- Ends the leg of a camera drone, where it meets tarmac, gravel or grass.
- The leg is a laminate tube, 18 mm outside and 15 mm inside, cut square. It leans 20 degrees from the upright.
- Load: 126 N on one foot in a hard landing.
- It must not slip on a 15 degree slope, must protect the tube's cut edge, and must stay on in flight.
- A crew replaces it by hand.
- Kept outdoors in sun and dry cold.
- 450 a year.

A soft cup over the tube's end does all of this in one piece. EPDM grips the ground and stands sun and ozone, and a plain cup needs only a simple press mould.

The bore is 17.46 mm, 3% under the tube, so the stretched rubber holds itself on without glue and still comes off by hand. It reaches 13 mm up the tube. A 0.5 mm chamfer at the mouth helps it start.

Because the leg leans, the foot never stands on its flat end but on the edge. That edge has a 3 mm radius, which rolls onto the ground at 20 degrees instead of folding. With a 3 mm floor, about 2.7 mm of rubber stays between the tube's sharp corner and the ground. The outside is 22 mm in diameter and 16 mm long.

CAD program (build123d, mm):

```python
"""Foot."""

from build123d import *

LEG_D = 18
FOOT_D, FOOT_L, FOOT_FLOOR, FOOT_R = 22, 16, 3, 3
GRIP = 0.97  # a rubber bore over the tube that it holds
UP = (Align.CENTER, Align.CENTER, Align.MIN)
d = FOOT_D
length = FOOT_L
floor = FOOT_FLOOR
edge = FOOT_R
tube = LEG_D

with BuildPart() as cup:
    Cylinder(d / 2, length, align=UP)
    fillet(cup.edges().sort_by(Axis.Z)[0], edge)
    with Locations((0, 0, floor)):
        Cylinder(GRIP * tube / 2, length, align=UP, mode=Mode.SUBTRACT)
    chamfer(cup.faces().sort_by(Axis.Z)[-1].inner_wires()[0].edges(), 0.5)

result = cup.part
```
